This body holds together a water-cooled milling spindle and bolts it to a robot arm; 200 a year. With the spindle axis as origin, the arm plate at y = -57 mm and heights from the front cap's face, it meets M8 screws from behind at x ±40, heights 32 and 132, with 6 mm dowels at 111, or M8 screws standing in it, 80 x 100 mm apart; a front carrier (74 mm spigot, 95 mm flange seated at 33, six M5 on 85 mm); a cap's 96 mm spigot; a cooling jacket stepped from 88 to 94 mm, from 60 to 195, fed at 176; a rear carrier (94 mm pilot, seat at 201.5, four M4 at radius 52, at 55, 125, 235 and 305 degrees); an earth lug (one M4 at radius 52, at 25 degrees, seated at 205.7); a rating strip on the side toward the arm (46 mm wide, 2.7 mm thick, six M3 at x ±15.5, heights 46, 111 and 176); and a cover at 210 (M4 at ±50, -24 and ±44, 37; water at ±44, -36). It sees 300 N, 3 bar and splashes, and earths the motor.

The bores must line up and hold water, so I mill the body from 6061-T6 billet, 114 mm square, and anodise it. The jacket bore grows in steps from 88 to 94 mm toward the rear; the jacket's O-rings then slide in without rubbing over openings. Two 2 mm weep holes let a leak out on the face away from the arm.

Screws from behind find M8 threads 16 mm deep. For screws that already stand in the plate there are four keyholes: an 18 mm entry, a 14 mm slide and a 7 mm lip under the screw head. An 11.1 mm bore, leaning 25 degrees, leads a ball-end key to each.

Water comes in by one short 6 mm drilling and leaves by another; each meets a cross drilling at height 176, which is plugged at the flank. Longer drillings would hit the key bores. At the rear, the seal groove bulges round the four carrier screws and an earth screw, so all of them stay inside it.

CAD program (CadQuery, mm):

```python
"""Housing."""

import cadquery as cq
from math import acos, cos, degrees, radians, sin, tan


class Thread:
    def __init__(self, d, pitch, core, clearance):
        self.d, self.pitch, self.core, self.clearance = d, pitch, core, clearance


class ORing:
    def __init__(self, bore, cord):
        self.bore, self.cord = bore, cord


M3 = Thread(3, 0.5, 2.5, 3.4)
M4 = Thread(4, 0.7, 3.3, 4.5)
M5 = Thread(5, 0.8, 4.2, 5.5)
M8 = Thread(8, 1.25, 6.8, 8.5)
M8_FINE = Thread(8, 1, 7, 9)
drill_point = 140
lead_in = 0.5
cover_seal = ORing(115, 1.5)  # lies in a lobed groove
port_seal = ORing(7, 1.5)
gland_depth, gland_width = 0.8, 1.35  # in cords
width = 114
half = width / 2
housing_front, housing_rear = 5, 210
housing_face_d, nose_angle = 102, 30
step = 3  # the mounting lands above the strip's bed
bed_y = step - half
facet_top, facet_foot_x, facet_foot = 32, 25, 15
cheek_y = -28  # where the upright facet meets the flank
corner_rear, corner_front = 12, 30  # the long facets on the far corners
recess_d, recess_floor = 96, 33
carrier_seat_d = 74
jacket_tip_d, jacket_land_d, jacket_d, rear_pilot_d = 88, 90, 92, 94  # stepped, so that no O-ring rubs over an opening
jacket_floor = 60
jacket_step = 82
notch_angles, notch_w, notch_floor = (0, 90, 180), 8, 6.5  # they drain the gap under the cap's rim, and take a blade that lifts the cap
ear_angles, ear_r, ear_z, ear_thread_depth = (55, 125, 235, 305), 52, 201.5, 9
seal_path_r, lobe_r, blend_r = 49.7, 7, 6  # the middle of the seal's groove
pocket_inset = 2
column_x = 40
mount_heights, mount_depth = (32, 132), 16
dowel_height, dowel_d, dowel_depth = 111, 6, 10
dowel_drill_d, dowel_drill_depth = 5.8, 11
keyhole_heights, keyhole_drop, keyhole_entry_d = (64, 164), 14, 18
keyhole_lip, keyhole_depth, keyhole_undercut = 7, 17, 17
key_bore_d, key_bore_lean = 11.1, 25
key_bore_aim = 4  # the bore points at the screw's socket, this far above its seat
key_bore_start, key_bore_length, key_spot_d = 3, 23.5, 14.3  # from there to a spot face in the flank
strip_w = 46
strip_front = facet_foot - step
strip_screws = [(x, z) for x in (-15.5, 15.5) for z in (46, dowel_height, 176)]
strip_thread_depth = 6.5
port_y = -36
passage_x = 44
passage_d, passage_depth, cross_height, cross_depth = 6, 35, 176, 35
blank_thread_depth = 10
front_weep_z, rear_weep_z, weep_d = 71, 189.5, 2
cover_t = 13
cover_top = housing_rear + cover_t
cover_screws = [(side * x, y) for side in (-1, 1) for x, y in ((50, -24), (44, 37))]
cover_thread_depth = 9
bolt_count = 6
carrier_circle_d = 85
carrier_thread_depth = 13
rear_flange_top = 205.5
earth_angle, earth_z = 25, rear_flange_top + 0.2


def polar(r, angle):
    return r * cos(radians(angle)), r * sin(radians(angle))


def contour(profile):
    """(radius, z) points of a closed profile whose corners are (diameter, z) or (diameter, z, chamfer)."""
    corners = [cq.Vector(corner[0] / 2, corner[1]) for corner in profile]
    points = []
    for k, (here, (_, _, *bevel)) in enumerate(zip(corners, profile)):
        neighbours = corners[k - 1], corners[(k + 1) % len(corners)]
        points += [here + (other - here).normalized() * bevel[0] for other in neighbours] if any(bevel) else [here]
    return [(p.x, p.y) for p in points]


def turned(profile):
    return cq.Workplane("XZ").polyline(contour(profile)).close().revolve(360, (0, 0, 0), (0, 1, 0))


def point_length(d, angle=drill_point):
    return d / 2 / tan(radians(angle / 2))


def core_depth(thread, depth):
    return depth + 2 * thread.pitch


def drilled(d, depth, angle=drill_point):
    """The room of a blind drilled hole, from z = 0 down."""
    return turned([(0, 0), (0, -depth - point_length(d, angle)), (d, -depth), (d, 0)])


def tapped(thread, depth):
    """The room of a blind tapped hole, from z = 0 down."""
    deep = core_depth(thread, depth)
    return turned([(0, 0), (0, -deep - point_length(thread.core)), (thread.core, -deep), (thread.core, -depth), (thread.d, -depth), (thread.d, 0)])


def at(places, tool):
    """The tool at each point of a workplane."""
    return places.eachpoint(lambda place: tool.val().moved(place), True)


def beyond(plane):
    """The room on the side of a plane that its normal points to."""
    return cq.Workplane(plane).rect(4 * width, 4 * width).extrude(4 * width)


def sloping_facet():
    corner, foot = cq.Vector(half, -half, facet_top), cq.Vector(facet_foot_x, -half, facet_foot)
    root = cq.Vector(strip_w / 2, bed_y, strip_front)
    return cq.Plane(origin=root, normal=(foot - corner).cross(root - corner))


def long_facet(side):
    lean = (corner_rear - corner_front) / (housing_rear - housing_front)
    return cq.Plane(origin=(side * (half - corner_rear / 2), half - corner_rear / 2, housing_rear), normal=(side, 1, lean))


def key_bore(side, z):
    """The mouth of a bore through which a ball-end key reaches the screw in a keyhole."""
    way = cq.Vector(*polar(1, 90 - side * key_bore_lean))
    mouth = cq.Vector(side * column_x, keyhole_lip + key_bore_aim - half, z) + way * (key_bore_start + key_bore_length)
    return cq.Location(cq.Plane(origin=mouth, normal=way))


def lobed_arcs(inset, angles):
    """Anticlockwise round the rear bore, with a lobe at each angle: each arc's centre and its end."""
    blend_circle_r = seal_path_r + blend_r
    spread = degrees(acos((blend_circle_r**2 + ear_r**2 - (lobe_r + blend_r) ** 2) / (2 * blend_circle_r * ear_r)))
    arcs = []
    for angle in angles:
        lobe = cq.Vector(*polar(ear_r, angle))
        before, after = (cq.Vector(*polar(blend_circle_r, angle + side * spread)) for side in (-1, 1))
        arcs += [
            (cq.Vector(0, 0, 0), before.normalized() * (seal_path_r - inset)),
            (before, lobe + (before - lobe).normalized() * (lobe_r - inset)),
            (lobe, lobe + (after - lobe).normalized() * (lobe_r - inset)),
            (after, after.normalized() * (seal_path_r - inset)),
        ]
    return arcs


def lobed(z, inset, angles):
    arcs = lobed_arcs(inset, angles)
    start = arcs[-1][1]
    outline = cq.Workplane("XY", origin=(0, 0, z)).moveTo(start.x, start.y)
    for centre, end in arcs:
        middle = centre + ((start - centre) + (end - centre)).normalized() * (end - centre).Length
        outline = outline.threePointArc(middle, end)
        start = end
    return outline.close()


def in_columns(heights):
    return [(x, z) for x in (-column_x, column_x) for z in heights]


mounting_face = cq.Plane.named("XZ", (0, -half, 0))
strip_bed = cq.Plane.named("XZ", (0, bed_y, 0))
rear_face = cq.Plane.named("XY", (0, 0, housing_rear))
earth_xy = polar(ear_r, earth_angle)
ears, lobe_angles = [polar(ear_r, angle) for angle in ear_angles], (earth_angle, *ear_angles)
passages = [(side * passage_x, port_y) for side in (-1, 1)]
swing_d = 1.5 * width
housing_profile = [
    (recess_d, notch_floor + 1.8), (recess_d + 1.2, notch_floor + 0.3), (recess_d + 1.2, housing_front), (housing_face_d, housing_front),
    (swing_d, housing_front + (swing_d - housing_face_d) / 2 * tan(radians(nose_angle))), (swing_d, housing_rear),
    (rear_pilot_d + 1, housing_rear), (rear_pilot_d + 1, ear_z), (rear_pilot_d, ear_z - 1.2),
    (rear_pilot_d, rear_weep_z - 1.1), (jacket_d, rear_weep_z - 3),
    (jacket_d, jacket_step - 0.5), (jacket_land_d, jacket_step - 3.5),
    (jacket_land_d, front_weep_z - 1.1), (jacket_tip_d, front_weep_z - 3.5),
    (jacket_tip_d, jacket_floor), (carrier_seat_d, jacket_floor, lead_in), (carrier_seat_d, recess_floor, lead_in), (recess_d, recess_floor),
]

housing = (
    cq.Workplane("YZ")
    .polyline([(bed_y, 0), (half, 0), (half, housing_rear), (bed_y, housing_rear), (-half, housing_rear - step), (-half, facet_foot), (bed_y, strip_front)])
    .close()
    .extrude(half, both=True)
    .intersect(turned(housing_profile))
    .cut(cq.Workplane(strip_bed).rect(strip_w, 2 * cover_top).extrude(step))
)

# Facets
wedge = (
    cq.Workplane("XY")
    .polyline([(strip_w / 2, bed_y), (strip_w / 2, -half), (half, -half), (half, cheek_y)])
    .close()
    .extrude(2 * facet_top)
    .intersect(beyond(sloping_facet()))
)
housing = housing.cut(wedge).cut(wedge.mirror("YZ"))
for side in (-1, 1):
    housing = housing.cut(beyond(long_facet(side)))

# Keyholes and their key bores
entries = in_columns([z - keyhole_drop for z in keyhole_heights])
slots = in_columns([z - keyhole_drop / 2 for z in keyhole_heights])
key_bores = [key_bore(side, z) for side in (-1, 1) for z in keyhole_heights]
housing = (
    housing
    .cut(cq.Workplane(mounting_face).pushPoints(entries).circle(keyhole_entry_d / 2).extrude(-keyhole_depth))
    .cut(cq.Workplane(mounting_face).pushPoints(slots).slot2D(keyhole_drop + M8.clearance, M8.clearance, 90).extrude(-keyhole_depth))
    .cut(
        cq.Workplane(mounting_face)
        .workplane(offset=-keyhole_lip)
        .pushPoints(slots)
        .slot2D(keyhole_drop + keyhole_undercut, keyhole_undercut, 90)
        .extrude(keyhole_lip - keyhole_depth)
    )
    .cut(at(cq.Workplane("XY").pushPoints(key_bores), cq.Workplane("XY").circle(key_spot_d / 2).extrude(half)))
    .cut(at(cq.Workplane("XY").pushPoints(key_bores), drilled(key_bore_d, key_bore_length)))
)

# Holes in the mounting face and under the strip
dowels = in_columns([dowel_height])
housing = (
    housing
    .cut(at(cq.Workplane(mounting_face).pushPoints(in_columns(mount_heights)), tapped(M8, mount_depth)))
    .cut(cq.Workplane(mounting_face).pushPoints(dowels).circle(dowel_d / 2).extrude(-dowel_depth))
    .cut(at(cq.Workplane(mounting_face).pushPoints(dowels), drilled(dowel_drill_d, dowel_drill_depth)))
    .cut(at(cq.Workplane(strip_bed).pushPoints(strip_screws), tapped(M3, strip_thread_depth)))
)

# Coolant passages
crossings = [cq.Location(cq.Plane(origin=(side * half, port_y, cross_height), normal=(side, 0, 0))) for side in (-1, 1)]
housing = (
    housing
    .cut(at(cq.Workplane(rear_face).pushPoints(passages), drilled(passage_d, passage_depth)))
    .cut(cq.Workplane(rear_face).pushPoints(passages).circle(port_seal.bore / 2 + port_seal.cord).extrude(-gland_depth * port_seal.cord))
    .cut(at(cq.Workplane("XY").pushPoints(crossings), tapped(M8_FINE, blank_thread_depth)))
    .cut(at(cq.Workplane("XY").pushPoints(crossings), drilled(M8_FINE.core, cross_depth)))
    .cut(cq.Workplane("XZ").pushPoints([(0, front_weep_z), (0, rear_weep_z)]).circle(weep_d / 2).extrude(-width))
)

# Notches under the cap's rim
notch = cq.Workplane("XY").box(half, notch_w, notch_floor, centered=(False, True, False))
for angle in notch_angles:
    housing = housing.cut(notch.rotate((0, 0, 0), (0, 0, 1), angle))

# Groove of the cover's seal; seats of the earth lug and of the rear carrier's ears, left bare
groove_depth, groove_half = gland_depth * cover_seal.cord, gland_width * cover_seal.cord / 2
groove = (
    lobed(housing_rear, -groove_half, lobe_angles)
    .extrude(-groove_depth)
    .cut(lobed(housing_rear, groove_half, lobe_angles).extrude(-groove_depth))
)
seats = [(*earth_xy, earth_z), *[(*xy, ear_z) for xy in ears]]
housing = (
    housing
    .cut(groove)
    .cut(lobed(earth_z, pocket_inset, lobe_angles).extrude(cover_t))
    .cut(lobed(ear_z, pocket_inset, ear_angles).extrude(earth_z - ear_z))
    .cut(at(cq.Workplane("XY").pushPoints(seats), tapped(M4, ear_thread_depth)))
)

# Threads for the rear cover and the front carrier
carrier_face = cq.Plane(origin=(0, 0, recess_floor), xDir=(1, 0, 0), normal=(0, 0, -1))
housing = (
    housing
    .cut(at(cq.Workplane(rear_face).pushPoints(cover_screws), tapped(M4, cover_thread_depth)))
    .cut(at(cq.Workplane(carrier_face).polarArray(carrier_circle_d / 2, 0, 360, bolt_count), tapped(M5, carrier_thread_depth)))
)

result = housing
```
